- Closes one end of an ultrasonic bath's tank, watertight.
- Tank body: a U-shaped trough of 1 mm stainless 304, 226 mm wide and 150 mm high outside, with 5 mm outer bend radius. Datum: its end face and top edge.
- A flat rim plate lies on the top edge, and must be joined tight to this part too.
- A loose tray inside is placed by the two ends, with 0.3 mm to spare at each.
- Outside, the bath's shell leaves 10 mm beyond the end face and beyond each side.
- Load: water up to 150 mm deep, warm, with 40 kHz ultrasound.
- 100 a year.

The water pushes with only ½ × 1.47 kPa × 0.226 × 0.15 m = 25 N, so tightness and welding decide the part. It is 304 like the trough, and also 1 mm thick, so both edges melt evenly.

It stays a flat laser-cut blank, 232 × 153 mm. A flanged end would need bends that follow the trough's round corners. The blank reaches 3 mm past the trough at both sides and below. That ledge carries the weld from outside, and forgives small errors in the trough's bends. On top it is level with the trough, so the rim plate lies on both.

The inner face is plain, and the tray can use it as a stop. The ledge leaves 7 mm to the shell at each side. There are no holes to seal, and the corners have a 2 mm radius. The steel stays bare.

The model, in CadQuery:

```python
"""Tank end. Drawn about the blank's middle: the face that meets the trough's end is at z = 0, z points out of the tank, and the top edge is at y = 76.5."""

import cadquery as cq

sheet = 1
tank = (330, 226, 150)

end = (
    cq.Workplane("XY")
    .rect(tank[1] + 6, tank[2] + 3)
    .extrude(sheet)
    .edges("|Z")
    .fillet(2)
)

result = end
```
